If a patient hoist's winch runs away, this piece must lock its drum. Two ride on the drum's end face, opposite each other: 40 a year.

All radii are from the drum's axis.

- It pivots on an 8 mm pin at 37.5.
- Around it stands a fixed ring, 10 thick, with an inner radius of 47. Its eight notches reach out to 52 at the root, each with one radial face.
- At rest it lies on a collar of radius 29. Inside it stands a fixed boss of radius 28, round which the piece turns with the drum.
- A light spring holds it in. It runs from a post at radius 34, 80° ahead of the pin in the direction of lowering, to a 2 mm post in the piece, and is 23.4 long at rest.
- Pin head and piece must fit within the ring's thickness.

Holding the patient takes 66 N m. Allow four times that for the jerk, all on one pawl: 5.3 kN at the nose.

A flat lever is enough, laser cut from 5 mm S355, zinc plated, with its pivot hole reamed and the spring post's 2 mm hole drilled in a jig: that hole is too small for the laser in 5 mm plate.

At rest its nose lies at radius 46, 1 inside the ring. A swing of about 12.5° takes it to the notch's root at 52. The nose's face is cut so that it then lies radial and meets the notch flat. That contact is 5 deep and 5 thick: 5.3 kN on 25 mm² is 212 MPa, well under S355's yield.

The hub is 16 across round an 8.2 hole, loose enough to swing freely. The radial face also draws the nose against the notch's root, so the pin takes about 1.4 times the nose's load: 7.4 kN, or 185 MPa on 8 x 5 mm.

The inner edge is an arc of radius 29. It rests on the collar over its length, and clears the boss by 1. The spring's post goes in a 2 mm hole at radius 36, between pivot and nose. Five of the ring's 10 mm are left for the pin's head and play.

CAD program (CadQuery, mm):

```python
"""Pawl. It is drawn about its pin, and the drum's axis lies toward -x."""

import math
import cadquery as cq

CATCH_ROOT_R = 52
PAWL_R = 37.5
PAWL_T = 5
PAWL_HUB = 16
PAWL_NOSE = (46, -50)
PAWL_REST = (58, 1.2)
PAWL_PIN_D = 8
PAWL_PLAY = 0.2
PAWL_POST_AT = (36, -41)
SPRING_POST_D = 2


def sin(degrees):
    return math.sin(math.radians(degrees))


def cos(degrees):
    return math.cos(math.radians(degrees))


def polar(r, degrees):
    return r * cos(degrees), r * sin(degrees)


def corner_angle(a, b, opposite):
    """The angle between the sides a and b of a triangle."""
    return math.degrees(math.acos((a ** 2 + b ** 2 - opposite ** 2) / (2 * a * b)))


PAWL_REACH = math.dist(polar(*PAWL_NOSE), (PAWL_R, 0))
PAWL_SWING = corner_angle(PAWL_R, PAWL_REACH, CATCH_ROOT_R) - corner_angle(PAWL_R, PAWL_REACH, PAWL_NOSE[0])
PAWL_LEAD = corner_angle(PAWL_R, CATCH_ROOT_R, PAWL_REACH)  # of its nose ahead of its pin, when it is out

hub, axis = PAWL_HUB / 2, cq.Vector(-PAWL_R, 0)
nose, post = (axis + cq.Vector(*polar(*spot)) for spot in (PAWL_NOSE, PAWL_POST_AT))
chin = nose - cq.Vector(*polar(20, -PAWL_LEAD - PAWL_SWING))
back = polar(hub, math.degrees(math.atan2(nose.y, nose.x) + math.acos(hub / PAWL_REACH)))

arm = (
    cq.Workplane("XY")
    .polyline([back, (-hub - 2, -hub / 2), (chin.x, chin.y), (nose.x, nose.y)])
    .close()
    .extrude(PAWL_T)
)
rest = cq.Workplane("XY").center(axis.x, axis.y).circle(PAWL_REST[0] / 2).extrude(PAWL_T)
pawl = (
    cq.Workplane("XY")
    .circle(hub)
    .extrude(PAWL_T)
    .union(arm)
    .cut(rest)
    .faces(">Z")
    .workplane(origin=(0, 0, PAWL_T))
    .pushPoints([(0, 0)])
    .hole(PAWL_PIN_D + PAWL_PLAY)
    .pushPoints([(post.x, post.y)])
    .hole(SPRING_POST_D)
)

result = pawl
```
